We build our own 400 W servo motor for a robot's shoulder and need its body. Distances run rearward from the face that meets the reducer.

- Reducer: Ø50 pilot bore, four M4 on Ø70, a 64 mm square face with corners on Ø80.
- Stator: Ø50, bore 28, core from 24 to 69. Its winding ends need insulating rings, which begin at 15. It gives off heat and holds 1.27 N·m.
- Rotor: magnets Ø27, with a 6002 bearing (32 × 9) from 4 to 13 and a 6000 (Ø26) behind the stator. Both are pressed on before it goes in.
- A 32 mm shaft seal stands in front of the 6002.
- A rear shield, with a Ø50 spigot 7 long, closes the body at 86 with four M3 on Ø56.
- An earth lead needs an M5 point.

The robot's mounting plate lies 62 from the axis. 180 a year.

The 6002 is larger than the stator's bore, so the finished rotor can only enter from the front, with the 26 mm rear bearing leading through the 28 mm stator. The front bearing rests on a shoulder at 13 mm, and a circlip in a 33.7 mm groove holds it there. The seal shares the same 32 mm bore.

6061 carries the stator's heat outward and turns well. From the rear, a 50 mm bore runs to a floor at 15 mm, where the front insulating ring seats. The same bore centres stator and shield. The body is Ø62, so the wall is 6 mm, which leaves 1.5 mm on either side of the shield's M3 threads.

The front pilot is 49.96 mm and 3 mm long. A 12 mm flange is milled to 64 mm square, with four 4.5 mm holes. It is thick enough to take the M5 earth thread in its side, 8 mm deep. Black anodising helps to shed heat, and is masked at that point because it insulates.

The part in CadQuery (millimetres):

```python
"""Motor housing."""

from math import radians, tan

import cadquery as cq

PITCH = {2.5: 0.45, 3: 0.5, 4: 0.7, 5: 0.8, 6: 1, 8: 1.25, 10: 1.5, 12: 1.75, 16: 2}
CORE = {2.5: 2.05, 3: 2.5, 4: 3.3, 5: 4.2, 6: 5, 8: 6.8, 10: 8.5, 12: 10.2, 16: 14}
CLEAR = {2.5: 2.9, 3: 3.4, 4: 4.5, 5: 5.5, 6: 6.6, 8: 9, 10: 11, 12: 13.5}
THREAD = {2.5: 6.5, 3: 8, 4: 10, 5: 10, 6: 12}  # depth of blind threads
POINT = 118  # drill point
BREAK = 0.5  # lead-in chamfer
SLIP = 0.04
MOTOR_D, MOTOR_PILOT, MOTOR_CIRCLE, MOTOR_CORNER, MOTOR_FLANGE_T, MOTOR_L = 62, 50, 70, 80, 12, 86  # 60-frame servo face
STATOR_D = 50
STATOR_BORE = 28
STATOR_Z = (24, 69)
FRONT_BEARING = (15, 32, 9)
FRONT_BEARING_Z = 4
CIRCLIP_GROOVE = (33.7, 1.3)
SLEEVE_L = 9
MOTOR_EARTH_THREAD = 8
TIE_CIRCLE = 56


def tapped(size, depth):
    """A blind thread, drilled three pitches deeper."""
    core, drilled = CORE[size] / 2, depth + 3 * PITCH[size]
    tip = drilled + core / tan(radians(POINT / 2))
    return (
        cq.Workplane("XZ")
        .polyline([(0, 0), (size / 2, 0), (size / 2, -depth), (core, -depth), (core, -drilled), (0, -tip)])
        .close()
        .revolve(360, (0, 0), (0, 1))
        .val()
    )


def motor_housing_body():
    """The rotor goes in and comes out at the front, with both its bearings; a circlip holds the front one on its shoulder."""
    outside, seat, groove, way_in, stator = MOTOR_D / 2, FRONT_BEARING[1] / 2, CIRCLIP_GROOVE[0] / 2, STATOR_BORE / 2, STATOR_D / 2
    pilot, bearing_end, clip, floor = (MOTOR_PILOT - SLIP) / 2, FRONT_BEARING_Z + FRONT_BEARING[2], FRONT_BEARING_Z - CIRCLIP_GROOVE[1], STATOR_Z[0] - SLEEVE_L
    return (
        cq.Workplane("XZ")
        .polyline([
            (seat, -3), (pilot, -3), (pilot, 0), (MOTOR_CORNER / 2, 0), (MOTOR_CORNER / 2, MOTOR_FLANGE_T), (outside, MOTOR_FLANGE_T),
            (outside, MOTOR_L), (stator, MOTOR_L), (stator, floor), (way_in, floor), (way_in, bearing_end),
            (seat, bearing_end), (seat, FRONT_BEARING_Z), (groove, FRONT_BEARING_Z), (groove, clip), (seat, clip),
        ])
        .close()
        .revolve(360, (0, 0), (0, 1))
        .faces("<Z or >Z").edges().chamfer(BREAK)
    )


MOTOR_EARTH = cq.Workplane("YZ", origin=(MOTOR_D / 2 + 1, 0, MOTOR_FLANGE_T / 2))  # a bare spot on the flange's outer side

tie_thread = tapped(3, THREAD[3])
earth_thread = tapped(5, MOTOR_EARTH_THREAD)

housing = motor_housing_body().intersect(
    cq.Workplane("XY", origin=(0, 0, -3)).box(MOTOR_D + 2, MOTOR_D + 2, 2 * MOTOR_L, centered=(True, True, False))
)
housing = (
    housing.copyWorkplane(cq.Workplane("XY", origin=(0, 0, MOTOR_FLANGE_T)))
    .polarArray(MOTOR_CIRCLE / 2, 45, 360, 4)
    .hole(CLEAR[4], MOTOR_FLANGE_T)
)
housing = (
    housing.copyWorkplane(cq.Workplane("XY", origin=(0, 0, MOTOR_L)))
    .polarArray(TIE_CIRCLE / 2, 0, 360, 4)
    .cutEach(lambda loc: tie_thread.moved(loc), True)
)
housing = (
    housing.copyWorkplane(MOTOR_EARTH)
    .pushPoints([(0, 0)])
    .cutEach(lambda loc: earth_thread.moved(loc), True)
)

result = housing
```
